A hand pump on top of a fogger's case serves as its carrying handle too. Two posts, one near each end, hold it up. Heights count from the case's roof.

- Pump barrel: 32 mm in diameter, axis at 51 mm. It is pushed in lengthways.
- End caps of 38 mm diameter screw onto the barrel outside the posts and bear on them, which keeps the barrel from sliding. Their inner faces are 240 mm apart, and at least 200 mm must stay free between the posts for a hand.
- Roof: 1.2 mm sheet. Two M4 × 10 screws per post come from inside, 20 mm apart across the barrel.
- Loads: 150 N upward per post when lifting; 100 N along the barrel when pumping, all on one post.
- Rain and disinfectant. 240 a year.

Pumping is the harder case, because one post takes the whole 100 N at 51 mm above its foot. A thick foot answers it. The post is cut from 12 mm plate, so the screws have a 6 mm lever against tipping and carry about 425 N each. Two posts still leave 216 mm for the hand.

The outline is a 30 mm wide leg under a 39 mm ring. The ring is slightly larger than the caps, so these bear on it all round. Its 32.4 mm bore lets the barrel slide in. A slot 10 × 20 mm lightens the leg; the two sides left beside it see only about 9 MPa.

In 6061-T6 the M4 threads are 11 mm deep, more than the 8.8 mm of screw that gets past the roof. The post is laser-cut, tapped from below and anodised.

The part in build123d (millimetres):

```python
"""Pump post. The origin lies on the barrel's axis, Y up and Z along the barrel, so the case's roof is at y = -51.

CASE_TOP and PUMP_Z are heights above the ground; only their difference counts here.
"""

from functools import cache
from build123d import *

SIDES = (-1, 1)
PITCH = {3: 0.5, 4: 0.7, 5: 0.8, 6: 1, 8: 1.25, 10: 1.5, 12: 1.75}
CASE_TOP = 706
PUMP_Z = 757
PUMP_D = 32
PUMP_CAP_D = 38
PUMP_POST_T = 12
PUMP_POST_W = 30
PUMP_SCREW_X = 10


def at(point, way=(0, 0, 1), across=None):
    return Plane(tuple(point), x_dir=across, z_dir=tuple(way)).location


def half_section(*corners):
    """Half the section of a round piece about Z, through (r, z) or (r, z, chamfer)."""
    points = []
    for before, here, after in zip(corners[-1:] + corners[:-1], corners, corners[1:] + corners[:1]):
        p = Vector(here[:2])
        points += [p + (Vector(q[:2]) - p).normalized() * here[2] for q in (before, after)] if len(here) > 2 else [p]
    with BuildSketch(Plane.XZ) as section:
        Polygon(*points)
    return section.sketch


@cache
def tapped(d, depth, pitch=None):
    """A blind tapped hole, down from z = 0: the thread, its run-out and the drill's point."""
    pitch = pitch or PITCH[d]
    core, floor = round(d - pitch, 1) / 2, depth + 3 * pitch
    with BuildPart() as hole:
        revolve(half_section((0, 0), (d / 2, 0), (d / 2, -depth), (core, -depth), (core, -floor), (0, -floor - 0.6 * core)))
    return hole.part


@cache
def make_pump_post():
    low = CASE_TOP - PUMP_Z
    with BuildPart() as post:
        with BuildSketch():
            Circle(PUMP_CAP_D / 2 + 0.5)
            Rectangle(PUMP_POST_W, -low, align=(Align.CENTER, Align.MAX))
            Circle(PUMP_D / 2 + 0.2, mode=Mode.SUBTRACT)
            with Locations((0, low + 18)):
                SlotOverall(20, 10, 90, mode=Mode.SUBTRACT)
        extrude(amount=PUMP_POST_T / 2, both=True)
        with Locations([at((s * PUMP_SCREW_X, low, 0), (0, -1, 0)) for s in SIDES]):
            add(tapped(4, 11), mode=Mode.SUBTRACT)
    return post.part


result = make_pump_post()
```
